- Job: brings charging current from a stand's spring pin into a handheld pipette.
- Stand: 12 V, 500 mA. Its two pins press on the pipette's lower end face, 25.6 mm apart and 14 mm in front of the syringe's axis.
- Housing: PC-ABS. Each place has a round seat, 3.6 mm across and 1.1 mm deep from the end face, then a 1.59 mm hole. From 4 mm to its inner end, about 6.6 mm from the end face, the hole is open along one side. The hole's mouth is widened over its first 0.54 mm.
- Lead: 0.8 mm over its insulation, coming from inside through the hole. No soldering iron may come near the housing.
- The contact must not turn or loosen under the pin's pressure, and must stay below the end face.
- Surroundings: open to the air and to fingers; wiped with water or isopropanol; 15 to 40 °C.
- Two in each pipette, 16,000 a year.

Heat would soften the PC-ABS, so the joint is made before the contact meets the housing. The lead is soldered into a cup in the contact's end on the bench and threaded in through the hole; then the contact is pressed in cold.

Brass C260 is ductile enough for cold heading, conducts well and takes solder. Gold over nickel keeps the face from tarnishing where it is touched and wiped.

- **Head:** 3.4 mm across, a target for the spring pin, and 0.8 mm thick. In the 1.1 mm seat it lies 0.3 mm below the end face. Its rim is rounded by 0.2 mm.
- **Pin:** 1.6 mm. At 5.4 mm it ends about level with the hole's inner end. Plain, it would be only 0.01 mm over the 1.59 mm hole, less than a moulded hole varies, and could turn or work loose.
- **Knurl:** straight, rolled on the pin, 1.7 mm over its 20 crests. They bite 0.055 mm into the hole's wall, and still 0.03 mm if the hole comes out 0.05 mm wider. The grooves between them, 0.12 mm deep, take up the plastic that the crests push aside. The knurl starts 0.4 mm behind the head, which leaves the rolling dies room, and ends at 2.9 mm. So far the hole is closed all round and the pin is solid.
- **Cup:** 0.8 mm across and 2 mm deep, for the stripped end of the lead. The wall is 0.4 mm, less a 0.15 mm chamfer at the mouth. Even there 0.5 A / 0.82 mm² is only 0.6 A/mm².

The part in CadQuery (millimetres):

```python
"""Charge contact. Its lead is soldered into the cup on the bench and threaded through the shell; then the contact is pressed in cold.
Z runs inward from the head's outer face, which lies 0.3 below the housing's end face. The pin's knurl keeps it from turning and working loose."""

import cadquery as cq

CONTACT_D = 3.4
CONTACT_HEAD, CONTACT_PIN, CONTACT_L, CUP_D, CUP_L = 0.8, 1.6, 5.4, 0.8, 2
KNURL_D, KNURL_DEEP, KNURL_CRESTS = 1.7, 0.12, 20  # straight, rolled
KNURL_START, KNURL_END = 0.4, 2.9  # behind the head

contact = (
    cq.Workplane("XY")
    .circle(CONTACT_D / 2)
    .extrude(CONTACT_HEAD)
    .faces(">Z")
    .workplane()
    .circle(CONTACT_PIN / 2)
    .extrude(KNURL_START)
    .faces(">Z")
    .workplane()
    .circle(KNURL_D / 2)
    .extrude(KNURL_END - KNURL_START)
    .faces(">Z")
    .workplane()
    .polarArray(KNURL_D / 2, 0, 360, KNURL_CRESTS)  # grooves between the crests
    .polygon(4, 2 * KNURL_DEEP)
    .cutBlind(KNURL_START - KNURL_END)
    .faces(">Z")
    .workplane()
    .circle(CONTACT_PIN / 2)
    .extrude(CONTACT_L - KNURL_END)
    .faces(">Z")
    .edges()
    .chamfer(0.15)
    .faces(">Z")
    .workplane()
    .hole(CUP_D, CUP_L)
    .faces("<Z")
    .edges()
    .fillet(0.2)
)

result = contact
```
